After each test a serum needle is purged and then soaked in clean diluent. This cup receives both. Datum: needle axis x = y = 0 (back positive), mounting plate z = 0.

- Needle 1 mm thick. Its tip stops at z 25 and passes at z 95 when raised.
- First 200 µl of residue, pumped off at once; then, with the pump at rest, 600 µl of diluent that must wet at least 15 mm of needle. An overfill must not reach the deck.
- Emptied to the last few µl through a 2 mm metal nipple, held 6 mm deep, facing forward.
- It rises through a deck opening 11.5 x 19.5 mm, long side fore and aft, centred at y 4, z 11 to 16.
- A glass cell stands at x -13.75, 16 mm across at its rim, z 44.
- The sample carousel, 182 mm across, turns about x 73, y -64, at z 18 to 35.
- M3 threads in the plate at x 10, y -5 and 12.
- Serum, buffer, disinfectant. 300 a year.

To wet a long piece of needle with only 600 µl, the well must be narrow: 5 mm bore from z 22 to 45. Below it a 3.5 mm passage leads down to the outlet. Together they hold about 640 µl, so the dose stands just under the well's mouth and wets about 18 mm of the needle.

The outlet is near the bottom of the passage, 3.5 mm above the plate, so one pump empties all but 2 or 3 µl and no serum waits in a side pocket. The front port is 2.1 mm for the nipple, with a 1.5 mm hole behind it.

The well opens into a basin 5 mm deep, which catches an overfill and lets it run back to the well. Its floor is level, so some stays there and must be wiped out. The column round both is 10 x 18 mm and leaves 0.75 mm to the deck's opening all round. Its front end must stay round: it clears the carousel by only 1.1 mm. It is 50 mm tall, clear of the raised needle.

The foot's ear with its two screws points right, away from the glass cell. PVC stands the liquids. At 300 a year the cup is milled and drilled from solid.

The part in build123d (millimetres):

```python
"""Sample wash cup. The well drains through its floor. The probe purges into it while the pump runs; with the pump at rest, 600 microlitres of its clean diluent fill it."""

from build123d import *

BACK = (0, 1, 0)
FORE = (0, -1, 0)
UP = (0, 0, 1)
CUT = Mode.SUBTRACT
CLEAR = {2.5: 2.9, 3: 3.4, 4: 4.5, 5: 5.5, 6: 6.6}  # ISO 273 clearance holes


def seats(way, *points):
    """Places for screws, pins and holes whose heads look along way."""
    return [Location(Plane(point, z_dir=way)) for point in points]


WASH_HEIGHT = 50
WASH_WIDTH = 10
WASH_FOOT = (-10, 17)
WASH_EAR = 10
WASH_SOLE = 7
WASH_BORE, WASH_FLOOR, WEIR, SUMP_Y, WASH_PORT_Z = 5, 22, 45, 8, WASH_SOLE / 2  # WEIR is the height of the well's mouth; the column's round back end is centred SUMP_Y behind the well's axis
NIPPLE_GRIP = 6
NIPPLE_SEAT = 2.1
WASH_HOLES = [seats(UP, *[(side * WASH_EAR, y, WASH_SOLE) for y in (-5, 12)]) for side in (-1, 1)]


def drill(places, d, depth, start=0):
    """Holes along the shanks of screws at these places, from start to depth under their heads."""
    with Locations(*[place * Pos(0, 0, -start) for place in places]):
        Cylinder(d / 2, depth - start, align=(Align.CENTER, Align.CENTER, Align.MAX), mode=CUT)


def across(axis, at):
    """The sketch plane square to an axis: its points are (y, z), (x, z) or (x, y)."""
    return {"x": Plane.YZ.offset(at), "y": Plane.XZ.offset(-at), "z": Plane.XY.offset(at)}[axis]


def outline(points, radius=0):
    """A polygon; a third number on a point is that corner's own radius."""
    flat = [p[:2] for p in points]
    turn = sum(a[0] * b[1] - a[1] * b[0] for a, b in zip(flat, flat[1:] + flat[:1]))
    with BuildSketch(mode=Mode.PRIVATE) as shape:
        Polygon(*(flat if turn > 0 else flat[::-1]), align=None)
        for point in points:
            if r := point[2] if len(point) > 2 else radius:
                fillet(shape.vertices().sort_by_distance((*point[:2], 0))[0], r)
    return shape.sketch


def rectangle(x0, x1, y0, y1):
    return [(x0, y0), (x1, y0), (x1, y1), (x0, y1)]


def prism(axis, points, start, end, radius=0, draft=0, mode=Mode.ADD):
    """An outline, extruded along an axis; with draft it narrows from start to end."""
    extrude(across(axis, start) * outline(points, radius), end - start if axis != "y" else start - end, taper=draft, mode=mode)


def slots(axis, middles, length, width, start, end, angle=0, draft=0, mode=CUT):
    with BuildSketch(across(axis, start), mode=Mode.PRIVATE) as shape:
        with Locations(*middles):
            SlotOverall(length, width, rotation=angle)
    extrude(shape.sketch, end - start if axis != "y" else start - end, taper=draft, mode=mode)


WASH_PORTS = [*seats(BACK, (0, WASH_FOOT[1], WASH_PORT_Z)), *seats(FORE, (0, WASH_FOOT[0], WASH_PORT_Z))]  # at the back, not used in this cup; at the front, to the well


def wash_basin():
    """The well opens into it."""
    r = WASH_WIDTH / 2 - 1.5
    return across("z", WASH_HEIGHT) * outline(rectangle(-r, r, -r, SUMP_Y + r), r - 0.1)


def wash_port(place):
    drill([place], NIPPLE_SEAT, NIPPLE_GRIP)
    drill([place], 1.5, 9)


side = 1
passage = 3.5

outward = (-1, 1)[side]
with BuildPart() as cup:
    prism("z", rectangle(*sorted((outward * (WASH_EAR + 4), -outward * (WASH_WIDTH / 2 + 1))), *WASH_FOOT), 0, WASH_SOLE, 1.5)
    slots("z", [(0, SUMP_Y / 2)], WASH_WIDTH + SUMP_Y, WASH_WIDTH, 0, WASH_HEIGHT, 90, mode=Mode.ADD)
    extrude(wash_basin(), WEIR - WASH_HEIGHT, mode=CUT)
    drill([Pos(0, 0, WEIR)], WASH_BORE, WEIR - WASH_FLOOR)
    drill([Pos(0, 0, WEIR)], passage, WEIR - WASH_PORT_Z + 1)
    wash_port(WASH_PORTS[1])
    drill(WASH_HOLES[side], CLEAR[3], WASH_SOLE)

result = cup.part
```
